Some screws of a hand exoskeleton point at the back of the wearer's hand, and this piece keeps their steel off the skin. It sits on a flat washer, 11 mm across, over a pan head 6.6 mm across and 2.9 mm high. The screw's axis can lean about 30° from square to the skin, the hand slides under it as the fingers close, and it may press with 10 N. Neighbouring screws leave a space of 14 mm across. It must come off for service without harm to the screw, and 200 are needed a year.

Sliding skin needs a closed, smooth surface with no edge that bears, even when the screw leans. So this is a dome: a crown of 10 mm radius that runs 30° round from the top, then a 3 mm shoulder down to the rim.

It is 13 mm across, which hides the washer with 1 mm to spare all round and stays inside the 14 mm space. Before the cover is bonded, the screw's cross recess is filled with wax, or epoxy would set in it and shut the driver out. For service, with the frame off the hand, air at about 80 °C softens the epoxy but not the ABS, and a blade under that overhang should then prise the cover off. Fully bedded, 10 N on its 133 mm² is 75 kPa; a light touch bears on a smaller patch.

The pocket is 7 mm wide and 3.1 mm deep, which leaves room round the head for epoxy to take the skin's drag. About 1.1 mm of roof remains above its middle and 0.84 mm at the edge of its flat top, and the height is 4.2 mm. It is printed in ABS on its flat seat, in 0.1 mm layers, and the pocket's tapered top leaves only a short bridge. The layers still leave 0.1 mm steps on the crown, so the dome is rubbed smooth with fine wet paper before it is fitted.

The model, in FreeCAD:

```python
"""Screw cover. A closed dome that stands on a washer at z = 0, with a pocket for the screw's head."""

import math
import FreeCAD as App
import Part
from FreeCAD import Vector

SCREW = (3.5, 12, 6.6, 2.9)
PLAY = 0.4  # on the diameter of the screw's head; half as much above it
LEAD_IN = 0.3
COVER_D, COVER_SHOULDER_R, COVER_LEAN = 13, 3, 30
COVER_CROWN_R = COVER_SHOULDER_R + (COVER_D / 2 - COVER_SHOULDER_R) / math.sin(math.radians(COVER_LEAN))
COVER_WELL, COVER_DEPTH, COVER_TAPER = SCREW[2] + PLAY, SCREW[3] + PLAY / 2, 1.2  # the head's pocket, with room for the epoxy


def polar(centre, radius, angle):
    """The point at an angle from +x on a circle in the XZ plane."""
    a = math.radians(angle)
    return centre + Vector(radius * math.cos(a), 0, radius * math.sin(a))


rim, well = COVER_D / 2, COVER_WELL / 2
shoulder_centre = Vector(rim - COVER_SHOULDER_R, 0, LEAD_IN)
shoulder_end = polar(shoulder_centre, COVER_SHOULDER_R, 90 - COVER_LEAN)
crown_centre = Vector(0, 0, shoulder_end.z - COVER_CROWN_R * math.cos(math.radians(COVER_LEAN)))
top = crown_centre + Vector(0, 0, COVER_CROWN_R)

pocket = [
    Vector(0, 0, COVER_DEPTH),
    Vector(well - COVER_TAPER, 0, COVER_DEPTH),
    Vector(well, 0, COVER_DEPTH - COVER_TAPER),
    Vector(well, 0, LEAD_IN),
]
seat = [
    Vector(well + LEAD_IN, 0, 0),
    Vector(rim - LEAD_IN, 0, 0),
    Vector(rim, 0, LEAD_IN),
]
shoulder = Part.Arc(seat[-1], polar(shoulder_centre, COVER_SHOULDER_R, (90 - COVER_LEAN) / 2), shoulder_end)
crown = Part.Arc(shoulder_end, polar(crown_centre, COVER_CROWN_R, 90 - COVER_LEAN / 2), top)

outline = Part.makePolygon([top] + pocket + seat)
profile = Part.Wire(outline.Edges + [shoulder.toShape(), crown.toShape()])
cover = Part.Face(profile).revolve(Vector(0, 0, 0), Vector(0, 0, 1), 360)

result = cover
Part.show(result)
```
